This member forms one side of the square hub of a vacuum glass lifter. Two per lifter, 600 a year.

Datum is the hub's centre. The member's axis runs 185 mm from it, and its inner face borders a 320 mm square opening, over the full 320 mm. At each end it meets an arm socket of 50 mm square tube with 6 mm corners. The socket leaves at 45 degrees to the member's line, outward, at the same height. The joint must be flush all round. A 10 mm plate joins the inner face at mid-height, and a small equipment box hangs on the outer face.

An arm can put 1.7 kN m of bending into a corner when half the cups have let go. Assume this member takes all of it. Outdoor use.

To meet the sockets flush, this has to be the same 50 mm square section, so I saw it from S355 tube. The arm turns 45 degrees away, and each piece takes half of that: a 22.5 degree mitre at each end. Both cut faces then have the same outline, and the weld runs round without a step.

The mitres leave 320 mm along the inner face, the full side of the opening, and 279 mm along the outer.

The wall is 4 mm. With 6 mm corners the section modulus is about 9,800 mm³, so 1.7 kN m gives 173 MPa, half of the steel's yield. That already assumes no help from the neighbouring members.

There are no holes. The plate and the box's studs are welded on, so a saw with a mitre stop makes the whole piece.

The model, in CadQuery:

```python
"""Hub side tube. The origin is the middle of its own axis; the hub's centre lies 185 mm away, toward +y."""

import math
import cadquery as cq

TUBE, TUBE_WALL, TUBE_R = 50, 4, 6
HUB_INSIDE = 320
MITRE = 22.5


def rounded_bar(size, radius, start, length):
    return (
        cq.Workplane("YZ", origin=(start, 0, 0))
        .rect(size, size)
        .extrude(length)
        .edges("|X")
        .fillet(radius)
    )


def mitred_tube(start, end, start_mitre=0, end_mitre=0):
    """A frame tube along x. A mitre moves the cut along x by its tangent times y."""
    length = end - start + 2 * TUBE
    outside = rounded_bar(TUBE, TUBE_R, start - TUBE, length)
    inside = rounded_bar(TUBE - 2 * TUBE_WALL, TUBE_R - TUBE_WALL, start - TUBE, length)

    start_shift = TUBE * math.tan(math.radians(start_mitre))
    end_shift = TUBE * math.tan(math.radians(end_mitre))
    between_mitres = (
        cq.Workplane("XY")
        .polyline([
            (start - start_shift, -TUBE),
            (end - end_shift, -TUBE),
            (end + end_shift, TUBE),
            (start + start_shift, TUBE),
        ])
        .close()
        .extrude(TUBE, both=True)
    )
    return outside.cut(inside).intersect(between_mitres)


SIDE_TUBE_HALF = HUB_INSIDE / 2 - TUBE / 2 * math.tan(math.radians(MITRE))

result = mitred_tube(-SIDE_TUBE_HALF, SIDE_TUBE_HALF, -MITRE, MITRE)
```
